A 22 kg battery slides into the back of a wheeled robot, and this cover closes the bay, holds the pack forward and lets warm air out. It lies on a flat skin with an opening 260 mm wide and 154 mm high; measured from a point midway between two M4-tapped lugs, which sit at x ±142, the opening runs from 79 mm below to 75 mm above. Two rubber pads, 24 × 100 mm and centred at x ±109, sit between cover and battery and pass on up to 100 N. Students use the robot indoors, so fingers must stay out, and one person must be able to open it quickly; 50 a year.

A flat plate is enough, because the skin around the opening is flat. The hatch is 310 × 170 mm of 2 mm aluminium 5052-H32, laser-cut, with its edges broken on both faces since hands touch them at every battery change. It is then painted. It overlaps the opening by 25 mm at the sides, 6 mm below and 10 mm above.

Two screws at x ±142 hold it, so it opens quickly. The pads press 33 mm inside the screws: 50 N × 33 mm = 1.65 N m. Across the slots 145 mm of plate height remains, and the stress is 1,650 / (145 × 2² / 6) = 17 MPa.

Five slots of 160 × 5 mm let air through and are too narrow for a finger. They end at x ±80, which leaves the plate whole behind both pads.

CAD program (OpenSCAD, mm):

```openscad
// Hatch.

$fn = 96;

SKIRT_SHEET = 2;
FRAME_T = 3;
WALL_X = 129;
LUG = [20, 50];
HATCH = [310, 170];

module rounded(width, height, radius) {
    offset(r = radius)
        square([width - 2 * radius, height - 2 * radius], center = true);
}

module slot(width, height) {
    hull()
        for (side = [-1, 1])
            translate([side * (width - height) / 2, 0])
                circle(d = height);
}

linear_extrude(height = SKIRT_SHEET)
    difference() {
        rounded(HATCH[0], HATCH[1], 8);

        for (side = [-1, 1])
            translate([side * (WALL_X + FRAME_T + LUG[0] / 2), 0])
                circle(d = 5);

        for (y = [-40 : 20 : 40])
            translate([0, y])
                slot(160, 5);
    }
```
